- Slides in a side tube of a rolling jack's base and carries one corner of an end carriage.
- Tube: 720 mm long, 28 mm wide and 63 mm high inside, inner corners of 6 mm radius. An identical leg enters from the other end, and both must go fully in together.
- Datum: the leg's outer end, welded to the carriage's end plate. That plate meets the tube's mouth when closed.
- Travel: 240 mm outward, ended by the leg itself.
- At one of each carriage's two legs, an M12 clamp bolt comes through the tube's side wall at mid-height, 100 mm inside the mouth. It must grip at any position.
- Worst load: 14 kN upward, 260 mm outside the mouth, with the leg 240 mm out.
- Wet and salty; weld distortion and paint must not jam it.
- 6,000 a year.

Bending at the tube's mouth decides the section: 14 kN × 260 mm = 3.64 kN·m. A flat bar of S355, 25 by 60 mm, has about 13,600 mm³ left after its edges are bevelled, so it sees 268 MPa against 345. It also leaves 3 mm of total play in width and in height for paint and weld bow. The 5 mm bevels clear the tube's round corners.

Two legs share 720 mm of tube, so each is 355 mm long. Fully out, 115 mm is still inside.

The clamp bolt's tip runs in a groove 16 mm wide, 5 mm deep and 252 mm long, whose ends stop the travel at 240 mm. It lies at mid-height, where it costs almost no bending strength.

The leg can move 1.5 mm up or down in the tube, and the groove's width lets it move 2 mm before it meets the bolt. A 13 mm groove would leave only 0.5 mm. Fully out, the load would then tip the leg onto the bolt, 100 mm inside the mouth, with 14 kN × 260 / 100 = 36 kN, and bend it.

The bar is sawn, grooved, bevelled, welded and powder coated, with the groove masked so that the bolt clamps on bare steel, which is then greased against the salt.

The part in CadQuery (millimetres):

```python
"""Leg."""

import cadquery as cq

LENGTH = 720
WIDTH_BOLT_X = 260
CARRIAGE_TRAVEL = 240
LEG_T, LEG_H, LEG_L, LEG_BEVEL, GROOVE_W, GROOVE_DEPTH = 25, 60, 355, 5, 16, 5
GROOVE_X, GROOVE_L = WIDTH_BOLT_X - (LENGTH + CARRIAGE_TRAVEL) / 2, CARRIAGE_TRAVEL + 12

leg = (
    cq.Workplane("XY", origin=(-LEG_L / 2, 0, 0))
    .box(LEG_L, LEG_T, LEG_H)
    .edges("|X")
    .chamfer(LEG_BEVEL)  # clears the inside corners of the tube
)

# the width bolt's tip runs here and ends the travel; the width keeps the tipping leg off it
groove = (
    cq.Workplane("XZ", origin=(GROOVE_X, LEG_T / 2, 0))
    .slot2D(GROOVE_L, GROOVE_W)
    .extrude(GROOVE_DEPTH)
)

result = leg.cut(groove)
```
